Two uprights on a rail shuttle hold a small solar module over a parked cleaning machine. Each stands on the top face of a frame member in 30 mm slot profile, and carries a cantilevered bearer of the same profile, with 8.2 mm slots and a 6 mm key hole directly above the upright's axis. Taking the frame's top as zero, the parked machine reaches 262 mm and must roll out beneath the bearers; everything, including 58 mm of bearer and module, must stay below 390 mm. A 45 m/s gust puts about 110 N on each bearer, 220 mm from the upright's axis. One upright also takes a rubber buffer, 74.6 mm up. Outdoor use; 400 uprights a year.

The members above and below the upright are slot profile, so it is a sawn length of the same 30 x 30 section in 6063-T6, anodised. Brackets and buffer then fix anywhere along its slots, and a damaged one is replaced by another cut.

Its length is 270 mm. That clears the 262 mm machine by 8 mm and puts the top of the module at 328 mm, below the 390 mm limit.

The gust gives 110 x 0.22 = 24 N m. The section's modulus is about 1.9 cm3, so the stress is near 13 MPa; the joints matter more than the bar.

The core is therefore tapped M8, 20 mm deep, at the top. A screw there has its head inside the bearer's lower slot, and a key reaches it through the bearer's hole. The foot needs no machining.

The model, in build123d:

```python
"""Post."""

import math
from build123d import *

PROFILE, SLOT, SLOT_LIP, SLOT_ROOM, SLOT_DEPTH, SLOT_FLOOR = 30, 8.2, 2.2, 16.5, 9.2, 8.8
CORE_D, CORE_THREAD, CORNER_HOLE_D, CORNER_HOLE_AT = 6.8, 20, 4.2, 11.6
HALF = PROFILE / 2
POST_L = 270
X, Y, Z = Vector(1, 0, 0), Vector(0, 1, 0), Vector(0, 0, 1)
SKETCH_PLANES = {"x": (Plane.YZ, X), "y": (Plane.XZ, Y), "z": (Plane.XY, Z)}


def outline(*corners):
    """A closed sketch through corners (u, v), or (u, v, radius) where one is rounded."""
    points, runs = [Vector(*c[:2]) for c in corners], []
    for k, (corner, p) in enumerate(zip(corners, points)):
        if len(corner) < 3:
            runs.append([p])
            continue
        a, b = (points[k - 1] - p).normalized(), (points[(k + 1) % len(points)] - p).normalized()
        half, r = math.acos(a.dot(b)) / 2, corner[2]
        runs.append([p + a * (r / math.tan(half)), p + (a + b).normalized() * (r / math.sin(half) - r), p + b * (r / math.tan(half))])
    edges = [Edge.make_three_point_arc(*run) for run in runs if len(run) == 3]
    edges += [Edge.make_line(a[-1], b[0]) for a, b in zip(runs, runs[1:] + runs[:1]) if (a[-1] - b[0]).length > 1e-6]
    return Face(Wire(edges))


def circles(d, *spots):
    with BuildSketch() as sketch, Locations(*(spots or [(0, 0)])):
        Circle(d / 2)
    return sketch.sketch


def pad(axis, sketch, start, end, mode=Mode.ADD):
    """Extrudes a sketch along an axis; it is drawn in the two other coordinates, in their order."""
    plane, way = SKETCH_PLANES[axis]
    extrude(Pos(way * min(start, end)) * (plane * sketch), abs(end - start), dir=way, mode=mode)


def cut(axis, sketch, start, end):
    pad(axis, sketch, start, end, Mode.SUBTRACT)


def profile_section():
    cavity_end = HALF - SLOT_DEPTH + (SLOT_ROOM - SLOT_FLOOR) / 2
    flank = [(HALF, SLOT / 2, 0.5), (HALF - SLOT_LIP, SLOT / 2), (HALF - SLOT_LIP, SLOT_ROOM / 2), (cavity_end, SLOT_ROOM / 2), (HALF - SLOT_DEPTH, SLOT_FLOOR / 2)]
    side = [(u, -v, *r) for u, v, *r in flank] + flank[::-1] + [(HALF, HALF, 2)]
    with BuildSketch() as section:
        add(outline(*((u * c - v * s, u * s + v * c, *r) for c, s in ((1, 0), (0, 1), (-1, 0), (0, -1)) for u, v, *r in side)))
        Circle(CORE_D / 2, mode=Mode.SUBTRACT)
        with GridLocations(2 * CORNER_HOLE_AT, 2 * CORNER_HOLE_AT, 2, 2):
            Circle(CORNER_HOLE_D / 2, mode=Mode.SUBTRACT)
    return section.sketch


def profile(length, *threads):
    """threads: where the core's tapped lengths begin."""
    with BuildPart() as bar:
        pad("z", profile_section(), 0, length)
        for z in threads:
            cut("z", circles(8), z, z + CORE_THREAD)
    return bar.part


result = profile(POST_L, POST_L - CORE_THREAD)
```
